- Closes one side of a robot's shoulder. The same part has to fit both sides.
- Datum: where the arm's cross axis meets the upright waist axis, with z outward along the cross axis and y up.
- The casting's face is at z = 59, with M3 threads at (±51.5, 0), (0, 51.5) and (±45.5, -64.5). Below y = -74 the casting stands out as a ledge.
- The outside continues the casting's barrel shape: about R79 round the waist axis at the ledge, R81 at the cross axis.
- On one side a motor 44 mm in diameter ends at z = 73. On the other a reducer hood is 88 mm across at z = 61, narrows to 80 mm at z = 66 and ends at z = 67.
- At (0, -35) a customer may lead out a 10 mm cable. Otherwise an oval cap of 32 x 19 mm closes the port, held by two 2.2 mm tapping screws 20 mm apart.
- Touched and knocked by hand, indoors. 1,600 a year.

Since one part serves both sides, a single mould makes 1,600 a year, and that justifies injection moulding. ABS takes the knocks.

The cover is a domed shell with 2.5 mm walls, cut from the same barrel as the casting. It leaves about 3 mm to the end of the motor. The end facing the ledge is left open, because the ledge closes it. It stops 0.6 mm short, so the mark of the mould's gate, which sits on that edge, can't hold the cover off its seat.

The five screws stand in round wells, 9 mm wide at the floor and widening outward so that the mould draws straight. Each floor is 2.5 mm thick and rests on the casting, so tightening doesn't bend the dome. The three upper wells run out through the dome's sloping edge. Their floors keep the full 2.5 mm only to about 2 mm outside the screw's centre, so a 5.5 mm cap head overhangs by up to 0.9 mm, and its top stands 1 to 1.4 mm above the barrel at the screw's centre.

Round the 10 mm port the surface rises to a flat oval at z = 81 for the cap. Two bosses behind it have 1.7 mm holes for the tapping screws. If the back only followed the barrel, the wall at the oval's ends would be 5 mm thick, twice the rest, and would sink as it cools. So the back is hollowed behind the oval and its flanks, round the bosses, which leaves 2.5 mm.

CAD program (build123d, mm):

```python
"""Shoulder cover."""

import math
from collections import namedtuple
from functools import cache
from build123d import *

SHOULDER_Z = 290  # the cross axis above the table
DRAFT = 1
STOCK = 1.5
COVER_WALL = 2.5
CLEAR = {2.5: 2.9, 3: 3.4, 4: 4.5, 5: 5.5, 8: 9}


def ring(pcd, count, start=0, centre=(0, 0)):
    turns = [math.radians(start + 360 * k / count) for k in range(count)]
    return tuple((centre[0] + pcd / 2 * math.cos(a), centre[1] + pcd / 2 * math.sin(a)) for a in turns)


def grid(xs, ys):
    return tuple((x, y) for x in xs for y in ys)


def moved(points, x, y):
    return tuple((a + x, b + y) for a, b in points)


BASE_TOP = 171
RING_R = 78.5
DOME_R = 81.5
CHEEK_R = 59
RING_BOTTOM = BASE_TOP + 1 - SHOULDER_Z
LEDGE_Y = -74
CHEEK_OUT = 59
DOME_SCREWS, DOME_SEAT = ring(103, 4)[:3] + grid((-45.5, 45.5), (-64.5,)), 61.5
DOME_GAP = 0.6  # between the ledge and a cover's end, where its gate leaves a vestige of 0.5 at most
OVAL = (16, 9.5)
OVAL_Y = -35
OVAL_Z = 81
OVAL_SCREWS = grid((-10, 10), (0,))
OVAL_BOSS_Z = 73.5
CENTRE = ((0, 0),)
CUT = Mode.SUBTRACT


def outline(points):
    """A polygon; a third number rounds that corner."""
    with BuildSketch() as sketch:
        Polygon(*[p[:2] for p in points], align=None)
        for x, y, r in (p for p in points if len(p) == 3):
            fillet(sketch.vertices().sort_by_distance((x, y, 0))[0], r)
    return sketch.face()


def panel(w, h, r=0, x=0, y=0):
    corner = (r,) if r else ()
    return outline([(x + i * w / 2, y + j * h / 2, *corner) for i, j in ((-1, -1), (1, -1), (1, 1), (-1, 1))])


def rounds(circles, inset=0):
    """Arcs (x, y, r), anticlockwise, joined by their tangents; a negative r is a hollow."""
    circles = [(Vector(x, y), r - inset) for x, y, r in circles]
    pairs = list(zip(circles, circles[1:] + circles[:1]))
    out = [(b - a).normalized().rotate(Axis.Z, -math.degrees(math.acos((ra - rb) / (b - a).length))) for (a, ra), (b, rb) in pairs]
    rim = []
    for k, ((a, ra), (b, rb)) in enumerate(pairs):
        rim.append(Edge.make_tangent_arc(a + out[k - 1] * ra, out[k - 1].rotate(Axis.Z, 90), a + out[k] * ra))
        rim.append(Edge.make_line(a + out[k] * ra, b + out[k] * rb))
    return Face(Wire(rim))


def prism(face, z0, z1, taper=0, plane=Plane.XY, mode=Mode.ADD):
    face = face if face.normal_at().Z * (z1 - z0) > 0 else -face
    extrude(plane.offset(z0) * face, amount=abs(z1 - z0), taper=taper, mode=mode)


def turned(points, at=(0, 0), plane=Plane.XY, mode=Mode.ADD):
    """Revolves an outline of (radius, z) about the plane's normal."""
    place = plane.location * Pos(*at)
    revolve(place * (Plane.XZ * outline(points)), Axis(place.position, plane.z_dir), mode=mode)


def boss(d, z0, z1, at=CENTRE, plane=Plane.XY, mode=Mode.ADD):
    with Locations([plane.location * Pos(x, y, (z0 + z1) / 2) for x, y in at]):
        Cylinder(d / 2, abs(z1 - z0), mode=mode)


def creases(part):
    """The edges at which faces meet at an angle."""
    normals = {}
    for face in part.faces():
        for edge in face.edges():
            normals.setdefault(edge, []).append(face.normal_at(edge @ 0.5))
    return ShapeList(e for e, n in normals.items() if len(n) == 2 and n[0].get_angle(n[1]) > 20)


def notches(screws, ways, r, z0, z1, taper):
    """Cuts a slot from each screw outward, or without ways a plain counterbore."""
    for at in () if ways else screws:
        turned([(0, z0), (r, z0), (r - (z1 - z0) * math.tan(math.radians(taper)), z1), (0, z1)], at, mode=CUT)
    for (x, y), way in zip(screws, ways):
        prism(Pos(x, y) * Rot(0, 0, way) * rounds([(0, 0, r), (14, 0, r + 1)]), z0, z1, taper, mode=CUT)


CHEEK = ((0, 0, CHEEK_R), (-64, -72, -10), (-100, -110, 20), (100, -110, 20), (64, -72, -10))


def dome(inset):
    """The barrel that the casting and its covers are cut from."""
    with BuildPart() as barrel:
        turned([(0, RING_BOTTOM - STOCK), (RING_R - inset, RING_BOTTOM - STOCK), (RING_R + 0.5 - inset, LEDGE_Y, 300), (DOME_R + 2.5 - inset, DOME_R - 3 - inset, 76 - inset), (0, DOME_R - 3 - inset)],
               plane=Plane(origin=(0, 0, 0), x_dir=(1, 0, 0), z_dir=(0, 1, 0)))
    return barrel.part


@cache
def shoulder_skin():
    with BuildPart() as skin:
        add(dome(0))
        prism(rounds(CHEEK), 0, 90, 1.5, mode=Mode.INTERSECT)
        fillet([e for e in creases(skin.part) if e.center().Y > RING_BOTTOM and e.center().Z > 1], 5)
        mirror(about=Plane.XY)
    return skin.part


Shell = namedtuple("Shell", "outside room rim screws seat foot", defaults=(None,))


def notched(skin, hollow, rim, screws, ways, seat_z, r=3.2):
    with BuildPart() as outside:
        add(skin)
        notches(screws, ways, r, seat_z, seat_z + 25, -2)
    with BuildPart() as room:
        add(hollow)
        notches(screws, ways, r + 1.7, rim - 2, seat_z + 25, -2)
    return Shell(outside.part, room.part, rim, screws, seat_z)


@cache
def shoulder_shell():
    with BuildPart() as skin:
        add(shoulder_skin())
        prism(panel(200, 200, y=LEDGE_Y + DOME_GAP + 100), CHEEK_OUT, 100, DRAFT, mode=Mode.INTERSECT)
        loft([Pos(0, OVAL_Y, OVAL_Z - down) * Face(Wire.make_ellipse(OVAL[0] + flare, OVAL[1] + flare)) for down, flare in ((0, 0.5), (5, 6))], ruled=True)
    with BuildPart() as room:
        add(dome(COVER_WALL))
        prism(panel(200, 200, y=LEDGE_Y + 98), CHEEK_OUT - 1, 100, DRAFT, mode=Mode.INTERSECT)
        # hollow behind the oval and its flanks, which keeps the wall even
        loft([Pos(0, OVAL_Y, OVAL_Z - COVER_WALL - down) * Face(Wire.make_ellipse(OVAL[0] + flare, OVAL[1] + flare)) for down, flare in ((0, -0.5), (5, 5))], ruled=True)
        boss(10, CHEEK_OUT, OVAL_Z + 1, [(0, OVAL_Y)])  # port for a user's cable
        for at in moved(OVAL_SCREWS, 0, OVAL_Y):  # screw bosses
            turned([(0, OVAL_BOSS_Z), (2.4, OVAL_BOSS_Z), (2.6, OVAL_Z), (0, OVAL_Z)], at, mode=CUT)
        boss(1.7, CHEEK_OUT, OVAL_Z + 1, moved(OVAL_SCREWS, 0, OVAL_Y))
    return notched(skin.part, room.part, CHEEK_OUT, DOME_SCREWS, (), DOME_SEAT, 4.5)


shell = shoulder_shell()

with BuildPart() as moulding:
    add(shell.outside)
    if shell.room:
        add(shell.room, mode=CUT)
    if shell.foot:
        boss(shell.foot[0], shell.rim - shell.foot[1], shell.rim, shell.screws)
    notches(shell.screws, (), CLEAR[3] / 2, shell.seat, shell.rim - 2, DRAFT)

result = moulding.part
```
